- Two laser heads, one at each end of a press brake's ram, watch the space under the punch. This arm carries one head's holder out from the ram and travels with it.
- Datum: outer face of the foot plate on the ram's end, at the plate's mid-height.
- The arm joins this plate to a flange plate whose inner face lies 145 further out and whose middle is 58 higher. Both plates are mild steel, 10 thick and 250 high.
- Across the ram's thickness, the plates start 28 in front of its middle. Screw heads take up the space from 24 behind the middle, and they must stay free.
- Load: up to 18 kg of holder and head, and 300 N sideways from someone leaning on the column, 285 from the datum.
- The beam is several metres long, so the arm must be stiff.
- 40 a year.

The arm joins two parallel plates at different heights. The simplest shape is one upright plate between them, welded along both ends. I laser-cut it from 15 mm S235 as a parallelogram, 145 long and 158 high, that rises at 30 degrees. Both ends lie fully on their plates, and there is nothing to bend or drill.

The weight acts along the plate's height, where it is very stiff. A sideways push decides the thickness: 300 N × 285 mm = 86 Nm at the root, and 85,500 / (158 × 15² / 6) = 14 N/mm².

Strength would allow thinner plate, but stiffness grows with the cube of the thickness. At 8 mm the arm would turn 6.6 times as far under the same push, and the beam would swing with it.

At 15 mm it still takes less than a third of the width in front of the screw heads, so a key can reach them.

The model, in CadQuery:

```python
"""Guard arm. Its origin is the datum; y = 0 is the arm's own middle, which stands 15 in front of the ram's."""

from math import radians, tan
import cadquery as cq

LENGTH = 4050
GUARD_PLATE_T = 10
GUARD_FLANGE_X = 2180


def make_guard_arm():
    reach = GUARD_FLANGE_X - LENGTH / 2 - GUARD_PLATE_T
    rise = reach * tan(radians(30))
    return (
        cq.Workplane("XZ")
        .polyline([(0, -102), (reach, rise - 102), (reach, rise + 56), (0, 56)])
        .close()
        .extrude(15 / 2, both=True)
    )


result = make_guard_arm()
```
